Shop staff carry this tank to a tap, fill it and set it back in a floor-cleaning robot.

Origin: the basin's floor on which it stands; x to the robot's left from the middle, y rearward.

- Contents: 5 litres of water with mild cleaner.
- Room: x ±120.5, y −73.5 to 41.5, height 290 mm.
- Outlet valve: sits by its grommet in a 16 mm hole at x 50, y −42, in a face 18 mm up. It hangs 16 mm below that face and must not touch the ground when the tank is put down.
- Basin's key: a thin upright fin at x 70 that comes forward to y 33, up to 46 mm high. The tank must pass it only the right way round.
- Cap: pushes over a 56 mm neck.
- One hand lifts it; allow twice the full weight for a jerk.
- The water level should be visible.
- 2,000 a year.

A closed vessel with a hollow handle suits rotomoulding: one simple mould gives body, feet and handle with no weld to leak, at a tool price that 2,000 a year can bear. HDPE flows well in it, takes the cleaner and lets the water show through.

The body is 238 by 112 mm with 3 mm walls, and its flat top is 230 mm up. Feet at both ends lift the middle 18 mm, so the valve's nose stays 2 mm off the ground. They are hollow and hold water too, but the 0.1 litre in them lies below the outlet: it never reaches the valve, and is poured out by the filler. Edges are rounded by 3 to 20 mm, so the powder builds an even wall. The cooling tank shrinks on to the mould between the feet, and would grip it if their inner faces were straight. So these have 1° of draft from the parting at mid-depth, which widens the arch by 1 mm a side at the front and rear faces.

A groove of 11 mm radius in the rear face passes the key.

The handle is a 24 mm tube over a 100 mm span, with 31 mm under it for fingers. To leave the filler room, its middle lies 33 mm to the right of the tank's. The full tank's weight acts about 150 mm below the grip, so it hangs about 12° down at the filler end unless the hand holds it level: the cap must be on before it is lifted. Full, the tank weighs about 55 N; doubled, 110 × 100/4 / 928 mm³ = 3 MPa, which HDPE bears easily. The 42 mm filler and the outlet are cut after moulding.

The part in build123d (millimetres):

```python
"""Clean tank. Here z = 0 is the shop floor; the basin's floor, the brief's origin, is at z = 243.78."""

from build123d import *

Z = Vector(0, 0, 1)
DRAFT = 0.0175                                      # 1 degree
CHASSIS_Z = 108
CHASSIS_T = 4.76
POST_LENGTH = 120
FLOOR = CHASSIS_Z + CHASSIS_T
SHELF_Z = FLOOR + POST_LENGTH
SHELF_T = 1.52
SHELF_TOP = SHELF_Z + SHELF_T
BASIN_Z = SHELF_TOP + 7.5
BASIN_WALL = 2
BASIN_FLOOR, TANK_FEET = BASIN_Z + BASIN_WALL, 18   # the feet keep the valve's nose 2 off the ground
TANK_Z = BASIN_FLOOR + TANK_FEET
TANK_HALF = 119
KEY_X = 70
KEY_TOP = 290
CLEAN_Y, CLEAN_HEIGHT, CLEAN_WALL, CLEAN_OUTLET, NECK_X, NECK_D = (-72, 40), 212, 3, (50, -42), 67, 56   # 5 litres
CLEAN_ARCH = 88                                     # half the span between its feet, at mid-depth
GRIP_X, GRIP_D, GRIP_RISE = (-83, 17), 24, 43


def rounded(plane, points):
    """A face through corner points (u, v) or (u, v, radius)."""
    with BuildSketch(plane) as shape:
        Polygon(*[p[:2] for p in points], align=None)
        for u, v, r in (p for p in points if len(p) > 2):
            fillet(shape.vertices().sort_by_distance((u, v, 0))[0], r)
    return shape.sketch.face()


def upright(points, z0, z1):
    """A plan profile (x, y), extruded along z."""
    return Solid.extrude(rounded(Plane.XY.offset(z0), points), Z * (z1 - z0))


def turned(points):
    """A half section (r, z), revolved about z."""
    return Solid.revolve(rounded(Plane.XZ, points), 360, Axis.Z)


def mirrored(points):
    """A whole outline from its half on +u."""
    return points + [(-p[0], *p[1:]) for p in reversed(points)]


def block(x0, x1, y0, y1, z0, z1):
    return Solid.make_box(abs(x1 - x0), abs(y1 - y0), abs(z1 - z0), Plane((min(x0, x1), min(y0, y1), min(z0, z1))))


def rod(start, way, d, length, slope=0.0):
    """A cylinder from a point along a direction; with slope it widens as it goes."""
    plane = Plane(origin=start, z_dir=way)
    return Solid.make_cone(d / 2, d / 2 + slope * length, length, plane) if slope else Solid.make_cylinder(d / 2, length, plane)


def cut(*shapes):
    add(list(shapes), mode=Mode.SUBTRACT)


def holes(points, d, z0, z1):
    return [rod((x, y, z0), Z * (z1 - z0), d, abs(z1 - z0)) for x, y in points]


CLEAN_TOP, NECK = TANK_Z + CLEAN_HEIGHT, (NECK_X, sum(CLEAN_Y) / 2)
NECK_TOP = CLEAN_TOP + 22
FILLER_D = 42
OUTLET_D = 16


def foot_arch(inset):
    """The room between the feet. It widens from the mould's parting at mid-depth to the front and the rear, so that both halves draw off."""
    y, half, reach = NECK[1], CLEAN_ARCH + inset, 60    # it reaches past the front and rear faces
    wide = half + DRAFT * reach
    with BuildPart() as arch:
        add(upright(mirrored([(wide, y - reach), (half, y, 200), (wide, y + reach)]), BASIN_Z, TANK_Z + inset))
        fillet(arch.faces().sort_by(Axis.Z)[-1].edges().sort_by(Axis.Y)[1:-1], 4 + inset)
    return arch.part


def clean_tank_body(inset=0.0):
    (front, rear), (x0, x1), y, groove = CLEAN_Y, GRIP_X, NECK[1], 11 + inset
    with BuildPart() as tank:
        add(block(inset - TANK_HALF, TANK_HALF - inset, front + inset, rear - inset, BASIN_FLOOR + inset, CLEAN_TOP - inset))
        fillet(tank.edges().sort_by(Axis.Z)[4:], 20 - inset)
        fillet(tank.faces().sort_by(Axis.Z)[0].edges(), 8 - inset)
        cut(foot_arch(inset))
        arch = tank.faces(Select.LAST).filter_by(lambda f: abs(f.center().X) < CLEAN_ARCH + inset + 1 and f.bounding_box().max.Z < TANK_Z + inset + 0.1)
        fillet([e for e in tank.edges() if sum(e in f.edges() for f in arch) == 1], 5 - inset)
        add(rod((*NECK, CLEAN_TOP - 10), Z, NECK_D - 2 * inset, NECK_TOP - CLEAN_TOP + 10 - inset))
        fillet(tank.faces().sort_by(Axis.Z)[-1].edges(), 6 - inset)
        with BuildLine() as path:
            FilletPolyline(*[(x, y, CLEAN_TOP + z) for x, z in ((x0, -10), (x0, GRIP_RISE), (x1, GRIP_RISE), (x1, -10))], radius=20)
        with BuildSketch(Plane((x0, y, CLEAN_TOP - 10))):
            Circle(GRIP_D / 2 - inset)
        sweep(path=path.line)
        fillet([e for e in tank.edges().filter_by(GeomType.CIRCLE) if e.is_closed and abs(e.center().Z - CLEAN_TOP + inset) < 0.1], 3 + inset)
        cut(Location((KEY_X, rear + 2)) * turned([(0, BASIN_Z), (groove, BASIN_Z), (groove, KEY_TOP + 6 + groove, groove - 0.5), (0, KEY_TOP + 6 + groove)]))
        fillet(tank.edges(Select.NEW), 4 - inset)
    return tank.part


with BuildPart() as tank:
    add(clean_tank_body())
    cut(clean_tank_body(CLEAN_WALL), *holes([CLEAN_OUTLET], OUTLET_D, TANK_Z - 1, TANK_Z + 8), *holes([NECK], FILLER_D, CLEAN_TOP, NECK_TOP))

result = tank.part
```
